One phase of a plug-in switch takes its current from a bus duct through this conductor. It stands square to the case's rear wall and passes through it.

Distances are from the wall's outer face:
- Carries 600 A continuously; aim for 3 A/mm² or less at every section.
- Outside: a pair of spring fingers is riveted on, one to each face, by two 5 mm rivets 22 mm apart and 19 mm out. The fingers grip the duct's 6.35 mm bar 63 to 74 mm out, so this part must end short of 50 mm and have the same thickness as that bar.
- Inside: a line bar 50 mm wide, lying 93 to 143 mm in, is bolted flat against it by one M10 bolt 118 mm in.
- The opening in the wall leaves 60 mm for the width, insulation included. The insulating base is moulded to suit.
- Indoors; 1,200 a year.

The fingers set the thickness: they must stand as far apart on this part as on the duct's bar, so I use the same 6.35 mm copper. The width then follows from the current. At 48 mm the bar has 305 mm², or 2.0 A/mm². Across the 11 mm bolt hole 235 mm² remain, 2.6 A/mm², which is still inside the limit. It also leaves 6 mm on each side of the wall opening for insulation.

The bar is straight, 187 mm long, from 44 mm outside the wall to 143 mm inside, flush with the edge of the line bar. With no bend, laser cutting gives the outline, and the two 5.1 mm rivet holes are drilled.

Corners have a 3 mm radius, so the bar slides into its moulded slot without shaving it. Silver plating keeps both joints, riveted and bolted, low in resistance as they age.

The model, in OpenSCAD:

```openscad
// Stab bar.

$fn = 96;

PLATE_T = 2;
STAB_W = 48;
STAB_FLOOR = 6;
RIVETS = [[11, -11], [11, 11]];
RIVET_HOLE = 5.1;
AXIS_Y = 146;
BAR = 6.35;
POST_TOP = -3;
LAP_Y = -28;
CORNER_R = 3;


// A rectangle between its edges.
module span(x0, x1, y0, y1) {
    translate([min(x0, x1), min(y0, y1)])
        square([abs(x1 - x0), abs(y1 - y0)]);
}

module circles(d, points) {
    for (p = points)
        translate(p)
            circle(d = d);
}

module rivets_at(x, y, angle) {
    translate([x, y])
        rotate(angle)
            circles(RIVET_HOLE, RIVETS);
}

module outline() {
    difference() {
        offset(r = CORNER_R)
            offset(delta = -CORNER_R)
                span(-STAB_W / 2, STAB_W / 2, -PLATE_T - STAB_FLOOR - 36, AXIS_Y + POST_TOP);
        rivets_at(0, -PLATE_T - STAB_FLOOR, -90);
        circles(11, [[0, AXIS_Y + LAP_Y]]);
    }
}

linear_extrude(height = BAR, center = true)
    outline();
```
